A separation cartridge, 10 mm in diameter with a 1 mm bore, lies in a heated aluminium block. The user changes it from the other end. Design the fixed inlet end: it brings buffer in and is the stop that the cartridge is pressed against.

All depths are from the block's end face. The block has an M12 × 1 thread, 15.5 mm deep, on the cartridge's axis. The cartridge's end must rest at 14 mm, sealed by an O-ring of 2 mm bore and 1 mm cord.

Buffer arrives at up to 100 bar through a 1/16 inch steel capillary with a 1/4-28 flat-bottomed nut: 7 mm of thread, sealing at 9 mm, both from the port's own mouth. The block runs at up to 50 °C. Dead volume spoils the separation, so keep it small. The part is fitted once, with a spanner, and stays in when cartridges change. 1,000 a year.

Salt buffer at 50 °C and 100 bar asks for stainless, so the nut is turned from 316. Thread and O-ring seat come from one set-up, which keeps the seat square to the thread. The port follows from the back, and the spanner flats are milled.

The threaded part is 14 mm long under an 18 mm shoulder. Screwed home on the block's face, it puts the stop at the right depth without adjustment. A relief before the shoulder lets it seat; 2.1 mm of wall remain there round the port.

The O-ring lies in a seat 4 mm wide and 0.75 mm deep, so it is squeezed by a quarter before the faces meet. Pressure on that area pushes with 10 × 12.6 = 126 N, little for an M12 thread.

The port's flat floor lies 9 mm inside the outer end of the 20 mm nut. From there a 1 mm passage, matching the cartridge's bore, leads straight to the seal.

The part in CadQuery (millimetres):

```python
"""Cartridge nut. Stays in the block with its steel capillary: the cartridge's inlet seat, and a flat-bottomed port.
The cartridge's stop lies at z = 0 and z points out of the block, whose end face lies at z = 14."""

import cadquery as cq

LOW_PORT = (6.35, 0.907)  # 1/4-28 UNF, flat-bottomed: diameter, pitch
PORT_DEEP, PORT_FLOOR = 7, 9  # the thread, and the flat floor on which a flangeless ferrule seals
END_NUT_THREAD = (12, 1)
END_NUT_IN = 14
END_NUT_L = 20
END_NUT_FLATS = 16
END_SEAL = (4, 0.75)  # seat of a 2 x 1 O-ring at each end of the cartridge

PASSAGE = 1
END_NUT_RELIEF = (END_NUT_IN - 2, END_NUT_IN, 5.3)  # from, to, radius
END_NUT_OUTSIDE = [
    (5.3, 0),
    (END_NUT_THREAD[0] / 2, 0.7),
    (END_NUT_THREAD[0] / 2, END_NUT_RELIEF[0]),
    (END_NUT_RELIEF[2], END_NUT_RELIEF[0]),
    (END_NUT_RELIEF[2], END_NUT_RELIEF[1]),
    (9, END_NUT_IN),
    (9, END_NUT_L - 0.5),
    (8.5, END_NUT_L),
]

nut = (
    cq.Workplane("XZ")
    .polyline([(0, 0), *END_NUT_OUTSIDE, (0, END_NUT_L)])
    .close()
    .revolve(360, (0, 0, 0), (0, 1, 0))
)

# the flats
nut = nut.intersect(cq.Workplane("XY").rect(20, END_NUT_FLATS).extrude(END_NUT_L))

# A tube port: the thread, and the ferrule's seat
d, pitch = LOW_PORT
nut = (
    nut.faces(">Z")
    .workplane(origin=(0, 0, END_NUT_L))
    .cboreHole(round(d - pitch, 1), d, PORT_DEEP, depth=PORT_FLOOR)
)

# the O-ring's seat, and the passage beyond
nut = nut.faces("<Z").workplane(origin=(0, 0, 0)).cboreHole(PASSAGE, *END_SEAL)

result = nut
```
